A drone's motion sensor must be kept from the shaking of its rotors. It hangs in a small closed unit on four soft mounts above a circuit board; this piece is the unit's cover and carries it.

Datum: centre of the cover's underside, height upward.

- Mounts: four, on a 26.8 × 21.5 mm rectangle. Each has a 3 mm neck with a groove 1.5 mm long, and a stiffness of 0.05 N/mm sideways and 0.43 N/mm upright.
- Rotor vibration: 110 to 175 Hz. The hanging unit's up-and-down resonance must stay below 75 Hz.
- The rest of the unit weighs about 4.5 g.
- Sensor board: 15.6 × 12.6 × 0.8 mm, its corners rounded to 2 mm, lying on a base plate at height 0. The base takes four 1.7 mm screws, heads 3.2 mm, on 20.4 × 15.6 mm.
- A flat cable leaves at one short side and crosses the top at 6.9 mm.
- −15 to 40 °C; 3,000 a year.

Here weight is useful. Four mounts give 4 × 0.43 = 1.72 N/mm upright, so staying below 75 Hz takes at least 1,720 / 471² = 7.8 g in all. The cover has a volume of roughly 0.9 cm³. In plastic it would weigh 1 g and the unit would resonate at about 89 Hz. In zinc it weighs just over 6 g, which brings the unit to about 11 g and 63 Hz. Zinc also die-casts well in thin walls.

The box is 19 × 16 × 6.5 mm and passes under the cable. Walls of 1.2 mm leave the board 0.5 mm all round. The sides lean 1.5° to leave the die.

The flange is 1.5 mm thick to suit the mounts' grooves, with an ear of 6.6 mm round each 3 mm hole. The screw holes are 1.9 mm and lie outside the box's rounded corners, so their heads clear its wall.

A notch 7 mm wide and 2.4 mm high in one short side lets the cable out, and the core makes it together with the room.

CAD program (build123d, mm):

```python
"""IMU housing."""

import math
from build123d import *

IMU_MOUNTS = (26.8, 21.5)
IMU_SCREWS = (20.4, 15.6)
IMU_BOX = (19, 16, 6.5)
IMU_WALL = 1.2
IMU_FLANGE = 1.5
DAMPER_NECK = 3


def block(x0, x1, y0, y1, z0, z1):
    return Solid.make_box(abs(x1 - x0), abs(y1 - y0), abs(z1 - z0), Plane((min(x0, x1), min(y0, y1), min(z0, z1))))


def imu_flange(ears, ear_d):
    with BuildSketch() as flange:
        RectangleRounded(IMU_BOX[0] + 0.6, IMU_BOX[1] + 0.6, 3.8)
        for turn in (1, -1):
            SlotCenterToCenter(math.hypot(*ears), min(ear_d, 4.6), rotation=turn * math.degrees(math.atan2(ears[1], ears[0])))
        if ear_d > 4.6:
            with GridLocations(*ears, 2, 2):
                Circle(ear_d / 2)
    return flange.sketch


def imu_notch():
    """The way out of the flat cable."""
    return block(-IMU_BOX[0] / 2 - 1, -IMU_BOX[0] / 2 + 2, -3.5, 3.5, 0, 2.4)


width, length, height = IMU_BOX
with BuildPart() as housing:
    extrude(imu_flange(IMU_MOUNTS, 6.6), amount=IMU_FLANGE, taper=1.5)
    with BuildSketch():
        RectangleRounded(width, length, 3.5)
    extrude(amount=height, taper=1.5)
    fillet(housing.faces().sort_by(Axis.Z)[-1].edges(), 1.2)
    with BuildSketch():
        RectangleRounded(width - 2 * IMU_WALL, length - 2 * IMU_WALL, 3.5 - IMU_WALL)
    extrude(amount=height - IMU_WALL, taper=1.5, mode=Mode.SUBTRACT)
    fillet(housing.faces().filter_by(Plane.XY).sort_by(Axis.Z)[-2].edges(), 0.5)
    with BuildSketch():
        with GridLocations(*IMU_MOUNTS, 2, 2):
            Circle(DAMPER_NECK / 2)
        with GridLocations(*IMU_SCREWS, 2, 2):
            Circle(0.95)
    extrude(amount=IMU_FLANGE, mode=Mode.SUBTRACT)
    add(imu_notch(), mode=Mode.SUBTRACT)

result = housing.part
```
